This is the outer shell between the robot's round base and its narrow waist. Heights are from the floor, other sizes from the central axis, x forward.

It hangs on a waist plate whose top is at 723 mm, with six M4 threads at x = -40, 35 and 110, y = ±146. The plate reaches x = -84 to 155 and y = ±156. Cables pass up through the middle, and the torso's frame, a cable comb and the column's screw heads stand on the plate there, within x = -68 to 122 and y = ±122. Inside stand a deck of 304 mm radius at 209 mm and a column that reaches x = -65 to 130 and y = ±130. In front of the column a camera reaches x = 159 at 696 mm, and a speaker x = 167 at 461 mm. A lidar looks out to the front, sides and rear at 189 mm and must stay free. Stay inside a 660 mm circle.

In front it needs openings for cameras, 162 x 33 at 696 mm and 172 x 116 at 600 mm, and sound holes at 461 mm. Behind: 160 x 80 at 610 mm for controls and 200 x 190 at 400 mm for service. The control panel takes two M4 screws, 184 mm apart at 610 mm, and the service hatch four, 220 mm apart across and 130 mm in height. People lean on it with 100 N. 200 a year.

The shape is a bell: round at the hem, 629 mm across to clear the deck, and nearly square at the waist to wrap the column closely. It widens all the way down, so one piece of ABS draws off a single forming tool, with no seam to fill. Its wall is 3 mm after forming. The drawn surface is about 2.8 times the area inside the hem, so the sheet starts at about 8 mm. A hard mould would not pay at 200 a year.

The crown stays closed when formed. A 208 x 274 mm opening is then cut in it for the torso's frame, the comb, the column's screws and the cables, and the flange that is left carries the six 4.5 mm screw holes. The hem is trimmed at 198 mm, 9 mm above the lidar's beam.

The openings are routed after forming. The sound holes form a cross of 20, 11 and 5 mm holes. These and the screw holes in the back are drilled in a jig. Paint finishes it.

The model, in build123d:

```python
"""Skirt."""

import functools
import math
from build123d import *

WALL = 3  # formed ABS shells
CLEAR = {2: 2.4, 3: 3.4, 4: 4.5, 5: 5.5, 6: 6.6, 8: 9, 12: 13}
SKIRT_ROWS = [(198, -315, 315, 315, 2, 2), (230, -306, 304, 307, 2, 2), (270, -284, 280, 286, 2.05, 2.05), (320, -248, 246, 255, 2.3, 2.3), (390, -199, 207, 222, 3.1, 2.9),
              (460, -159, 183, 198, 4.8, 4), (540, -126, 171, 179, 8, 8), (726, -94, 167, 165, 8, 12)]
SKIRT_Z0, SKIRT_Z1, SKIRT_EDGE, HEM_D = SKIRT_ROWS[0][0], SKIRT_ROWS[-1][0], 5, 629
SMALL_WINDOW, LARGE_WINDOW = (696, 162, 33, 5), (600, 172, 116, 24)  # centre height, width, height, corner
CROSS_Z, CROSS_HOLES = 461, ((20, 0), (11, 26), (5, 45))  # diameter, distance from the centre
SERVICE_Z, SERVICE_W, SERVICE_H, SERVICE_SCREW = 610, 160, 80, 92
HATCH_Z = 400
HATCH_W = 200
HATCH_H = 190
HATCH_SCREWS = (220, 130)
WAIST_OPENING = (-68, 140, 137, 25)  # rear, front, half width, corner
WAIST_SCREWS = [(x, s * 146) for x in (-40, 35, 110) for s in (1, -1)]
HIGH = (Align.CENTER, Align.CENTER, Align.MAX)


def tan(degrees):
    return math.tan(math.radians(degrees))


def polar(r, degrees):
    return r * math.cos(math.radians(degrees)), r * math.sin(math.radians(degrees))


def grid(w, h, x=0, y=0):
    return [(x + a * w / 2, y + b * h / 2) for a in (-1, 1) for b in (-1, 1)]


def outline(corners, radii=0):
    """A face through corners (x, y), rounded by one radius or by a radius for each."""
    points, turns = [Vector(*c[:2]) for c in corners], []
    for k, p in enumerate(points):
        r = radii[k] if isinstance(radii, (list, tuple)) else radii
        u, v = (points[k - 1] - p).normalized(), (points[(k + 1) % len(points)] - p).normalized()
        half = math.radians(u.get_angle(v)) / 2
        turns.append((p + u * (r / math.tan(half)), p + (u + v).normalized() * (r / math.sin(half) - r), p + v * (r / math.tan(half))) if r else (p, None, p))
    edges = []
    for (a, mid, b), following in zip(turns, turns[1:] + turns[:1]):
        edges += [Edge.make_three_point_arc(a, mid, b)] if mid is not None else []
        edges += [Edge.make_line(b, following[0])] if (following[0] - b).length > 1e-6 else []
    face = Face(Wire(edges))
    return face if face.normal_at().Z > 0 else -face


def prism(face, plane, start, end, mode=Mode.ADD, taper=0):
    """Extrudes a face of that plane from one height to another."""
    return extrude(plane.offset(start) * face, end - start, dir=plane.z_dir, taper=taper, mode=mode)


def holes(plane, spots, d, depth=None, sunk=0):
    """Holes down from a plane. depth: of a blind one, which ends in the drill's point, or (depth,) for a flat floor."""
    with Locations(*[plane.location * Pos(*p) for p in spots]):
        if isinstance(depth, tuple):
            Cylinder(d / 2, depth[0], align=HIGH, mode=Mode.SUBTRACT)
        elif depth:
            Cylinder(d / 2, depth, align=HIGH, mode=Mode.SUBTRACT)
            with Locations((0, 0, -depth)):
                Cone(0, d / 2, d / 2 / tan(59), align=HIGH, mode=Mode.SUBTRACT)
        else:
            Cylinder(d / 2, 2000, mode=Mode.SUBTRACT)
        if sunk:
            Cone(0, sunk / 2, sunk / 2, align=HIGH, mode=Mode.SUBTRACT)


def round_face(d, x=0, y=0):
    return Pos(x, y) * Face(Wire.make_circle(d / 2))


def rounded_face(w, h, r, x=0, y=0):
    return outline([(x - w / 2, y - h / 2), (x + w / 2, y - h / 2), (x + w / 2, y + h / 2), (x - w / 2, y + h / 2)], r)


def skirt_row(z):
    """The row at any height, on curves through the given rows that never overshoot; between the last two it is straight."""
    rows = SKIRT_ROWS
    rates = [[(v - u) / (b[0] - a[0]) for u, v in zip(a, b)] for a, b in zip(rows, rows[1:])]
    slopes = [[1, 0.1, -0.1, -0.1, 0, 0], *([2 * p * q / (p + q) if p * q > 0 else 0 for p, q in zip(a, b)] for a, b in zip(rates, rates[1:-1])), rates[-1], rates[-1]]
    k = max([0] + [i for i, row in enumerate(rows[:-1]) if row[0] <= z])
    h = rows[k + 1][0] - rows[k][0]
    t = (z - rows[k][0]) / h
    if t < 0:
        return [a + t * h * p for a, p in zip(rows[0], slopes[0])]
    return [(1 + 2 * t) * (1 - t) ** 2 * a + t * (1 - t) ** 2 * h * p + t * t * (3 - 2 * t) * b + t * t * (t - 1) * h * q for a, b, p, q in zip(rows[k], rows[k + 1], slopes[k], slopes[k + 1])]


def skirt_point(z, degrees):
    _, rear, front, half, full_front, full_rear = skirt_row(z)
    c, s = polar(1, degrees)
    n = full_front if c > 0 else full_rear
    r = (abs(c) ** n + abs(s) ** n) ** (-1 / n)
    return Vector((rear + front) / 2 + (front - rear) / 2 * r * c, half * r * s, z)


def skirt_normal(z, degrees):
    return (skirt_point(z, degrees + 0.5) - skirt_point(z, degrees - 0.5)).cross(skirt_point(z + 2, degrees) - skirt_point(z - 2, degrees)).normalized()


@functools.cache
def skirt_body(wall):
    """A bell, round at the hem and nearly square at the waist; it runs on a little below the hem."""
    sections, z0, z1 = [], SKIRT_Z0 - 18, SKIRT_Z1 - wall
    for z in (z0 + (z1 - z0) * k / 30 for k in range(31)):
        ring = [(skirt_point(z, a), skirt_normal(z, a)) for a in range(90, 450, 5)]
        points = [p - Vector(n.X, n.Y) * (wall / (n.X ** 2 + n.Y ** 2)) for p, n in ring]
        sections.append(Wire([Edge.make_spline(points, periodic=True, parameters=list(range(len(points) + 1)))]))
    body = Solid.make_loft(sections)
    return body.fillet(SKIRT_EDGE - wall, body.faces().sort_by(Axis.Z)[-1].edges())


def skirt_plane(z, degrees):
    """The plane that touches the skirt in front (0) or behind (180), Y up."""
    return Plane(skirt_point(z, degrees), (0, polar(1, degrees)[0], 0), skirt_normal(z, degrees))


def on_skirt_back(y, z):
    """The plane that touches the skirt's back at this place."""
    _, _, _, half, _, full = skirt_row(z)
    degrees = math.degrees(math.atan2(y / half, -(1 - abs(y / half) ** full) ** (1 / full)))
    return Plane(skirt_point(z, degrees), z_dir=skirt_normal(z, degrees))


SERVICE = skirt_plane(SERVICE_Z, 180)


def waist_opening():
    rear, front, half, corner = WAIST_OPENING
    return rounded_face(front - rear, 2 * half, corner, (front + rear) / 2)


def skirt_openings():
    """Seen along X; the first two are in front."""
    return {what: rounded_face(w, h, r, 0, z) for what, (z, w, h, r) in (("small window", SMALL_WINDOW), ("large window", LARGE_WINDOW), ("service opening", (SERVICE_Z, SERVICE_W, SERVICE_H, 10)))}


def hatch_opening():
    return rounded_face(HATCH_W, HATCH_H, 25, 0, HATCH_Z)


def hatch_seats():
    return [on_skirt_back(y, z) for y, z in grid(*HATCH_SCREWS, 0, HATCH_Z)]


def cross_holes():
    return [(d, *polar(r, a)) for d, r in CROSS_HOLES for a in (range(0, 360, 90) if r else [0])]


outer, inner = skirt_body(0), skirt_body(WALL)
with BuildPart() as skirt:
    add(outer)
    add(inner, mode=Mode.SUBTRACT)
    prism(round_face(HEM_D), Plane.XY, SKIRT_Z0, SKIRT_Z1 + 1, Mode.INTERSECT)
    prism(waist_opening(), Plane.XY, SKIRT_Z1 - 10, SKIRT_Z1 + 1, Mode.SUBTRACT)
    holes(Plane.XY.offset(SKIRT_Z1 + 1), WAIST_SCREWS, CLEAR[4], (8,))
    for face, reach in zip(skirt_openings().values(), (200, 200, -150)):
        prism(face, Plane.YZ, *sorted((0, reach)), Mode.SUBTRACT)
    for d, y, z in cross_holes():
        holes(Plane.YZ.offset(230), [(y, CROSS_Z + z)], d, (70,))
    holes(SERVICE.offset(3), [(SERVICE_SCREW, 0), (-SERVICE_SCREW, 0)], CLEAR[4], (10,))
    prism(hatch_opening(), Plane.YZ, -300, 0, Mode.SUBTRACT)
    for seat in hatch_seats():
        holes(seat.offset(3), [(0, 0)], CLEAR[4], (10,))

result = skirt.part
```
